When a 14 kg robot has no power, one person carries it by a handle on its very top. The datum is the centre of the tower cap's roof, z up.

- The handle is joined to a stainless steel cone on the cap: 34 mm across at z = 1 and 14 mm at z = 11, so its flank slopes at 45°.
- It must give fingers or a hook an opening at least 40 mm wide and 25 mm high above the cone.
- Load: 430 N straight up, about three times the robot's weight.
- The robot's height limit leaves 178 mm above the cap.
- It stands above UV-C lamps and is wiped with disinfectant.
- 50 robots a year, one handle each.

A loop of 5 mm stainless wire is the simplest handle that bears UV-C and wiping. It is bent in one plane from about 118 mm of 304 wire: a crown of 40 mm radius, two corners of 10 mm, and two straight legs. The legs run inward at 45° and so meet the cone's flank squarely, where their ends are welded. The joint is then polished.

The loop is 57 mm wide and its top is at 45 mm. Inside, that leaves 47 mm of width and 29 mm of height above the cone, enough for two or three fingers.

Taken as a bar clamped at both ends over the 52 mm between the wire's centres, the crown sees 430 × 52 / 8 = 2,800 N·mm at the full load. With a section modulus of 12.3 mm³ that is about 230 MPa. Soft 304 yields at about 210, so a hook at that load may leave a slight set, and a sample should be pulled. Carrying the robot's own 137 N gives about 73 MPa.

The model, in OpenSCAD:

```openscad
// Lifting ring.

$fn = 144;

HEIGHT = 1067;
CAP_Z = 1022;
STEM_D = 34;
RING_WIRE = 5;
RING_W = 57;
RING_CROWN = 40;
RING_CORNER = 10;

function polar(r, angle) = r * [cos(angle), sin(angle)];

// Half the lifting ring's centre line: the crown's half angle, where the leg begins, and the leg's length.
reach = RING_W / 2 - RING_WIRE / 2 - RING_CORNER;
half = asin(reach / (RING_CROWN - RING_CORNER));
crown_z = HEIGHT - CAP_Z - RING_WIRE / 2 - RING_CROWN;
centre = crown_z + (RING_CROWN - RING_CORNER) * cos(half);
knee = [reach, centre] + polar(RING_CORNER, -45);
leg = (knee[0] + knee[1] - STEM_D / 2 - 1) / sqrt(2);
end = knee - polar(leg, 45);

// Stations along an arc, without its last one: [x, z, angle of the outward normal]
function arc(c, r, from, to) =
    let (n = ceil($fn * (to - from) / 360))
    [for (i = [0 : n - 1])
        let (a = from + (to - from) * i / n, p = c + polar(r, a))
        [p[0], p[1], a]];

path = [
    [end[0], end[1], -45],
    each arc([reach, centre], RING_CORNER, -45, 90 - half),
    each arc([0, crown_z], RING_CROWN, 90 - half, 90 + half),
    each arc([-reach, centre], RING_CORNER, 90 + half, 225),
    [-knee[0], knee[1], 225],
    [-end[0], end[1], 225]
];

// Round wire of diameter d along stations in the XZ plane
module wire(path, d) {
    n = $fn;
    last = len(path) - 1;
    points = [
        for (s = path, j = [0 : n - 1])
            let (p = polar(d / 2, 360 * j / n))
            [s[0] + p[0] * cos(s[2]), p[1], s[1] + p[0] * sin(s[2])]
    ];
    sides = [
        for (i = [0 : last - 1], j = [0 : n - 1])
            let (k = (j + 1) % n)
            [i * n + j, (i + 1) * n + j, (i + 1) * n + k, i * n + k]
    ];
    start_cap = [for (j = [0 : n - 1]) j];
    end_cap = [for (j = [0 : n - 1]) last * n + n - 1 - j];
    polyhedron(points, concat([start_cap], sides, [end_cap]), convexity = 4);
}

wire(path, RING_WIRE);
```
